Please design the bracket that holds a rotary potentiometer beside a flat arm. The sensor reads the trim of a towed hull through a crank.

Datum is the sensor's shaft axis, with x pointing along the arm. The bracket lies against the arm's edge, which is 12 mm thick and has two M4 threads at x = 40 and 53. The sensor sits on the side away from the arm. Its case is 64 mm in diameter, 30 mm long and weighs 190 g. Its flange has three M3 threads on a 28 mm circle, and its 6 mm shaft passes through the bracket towards the arm. The crank turns on that side, so nothing may stand out there around the shaft. On the −x side, stay within 55 mm of the axis.

It works in spray, and we make one a year.

The load is only the sensor's 1.9 N and a light crank, so handling and screw heads decide more than strength. A flat 4 mm plate of 6061 is stiff enough and takes the countersunk M3 heads flush. They are sunk from the arm's side, where the crank turns.

Around the shaft the plate is 42 mm high, which leaves metal outside the 28 mm screw circle. From there it tapers to an 18 mm tab along the arm's edge. The two 4.5 mm holes at 40 and 53 mm lie outside the 32 mm radius of the case. An M4 head at 40 mm clears it by 4.5 mm, so the bracket comes off with the sensor still on it. The shaft gets a 9 mm hole, so it can't rub.

The outline is cut by laser, and the holes are drilled and countersunk on a mill by its readout, in one clamping. At one plate a year, a jig wouldn't pay. The 4.5 mm holes leave the M4 screws 0.25 mm of play each way, so the crank is set to zero once the bracket is tight on the arm.

The model, in OpenSCAD:

```openscad
// Potentiometer plate.

$fn = 96;

CLEAR = [[3, 3.4], [4, 4.5], [5, 5.5], [6, 6.6], [8, 9]];
SENSOR_PCD = 28;
POT_PLATE_T = 4;
POT_SCREW_YS = [40, 53];  // from the potentiometer's axis
eps = 0.01;

function clear_d(m) = lookup(m, CLEAR);

module ring(pcd, count, start = 0) {
    for (k = [0 : count - 1])
        rotate([0, 0, start + 360 * k / count])
            translate([pcd / 2, 0, 0])
                children();
}

// Hole right through the plate.
module drill(d) {
    translate([0, 0, -eps])
        cylinder(d = d, h = POT_PLATE_T + 2 * eps);
}

// Screw hole with a 90 degree countersink in the underside.
module countersink(m) {
    r = clear_d(m) / 2;
    head_r = 1.12 * m;
    drill(2 * r);
    translate([0, 0, -eps])
        cylinder(r1 = head_r + eps, r2 = r, h = head_r - r + eps);
}

module shaped(corners, t, r = 0) {
    linear_extrude(height = t)
        offset(r = r)
            offset(delta = -r)
                polygon(corners);
}

difference() {
    shaped([
        [-22, -21],
        [20, -21],
        [POT_SCREW_YS[1] + 8, -9],
        [POT_SCREW_YS[1] + 8, 9],
        [20, 21],
        [-22, 21]
    ], POT_PLATE_T, 6);

    drill(clear_d(8));

    for (y = POT_SCREW_YS)
        translate([y, 0, 0])
            drill(clear_d(4));

    ring(SENSOR_PCD, 3)
        countersink(3);
}
```
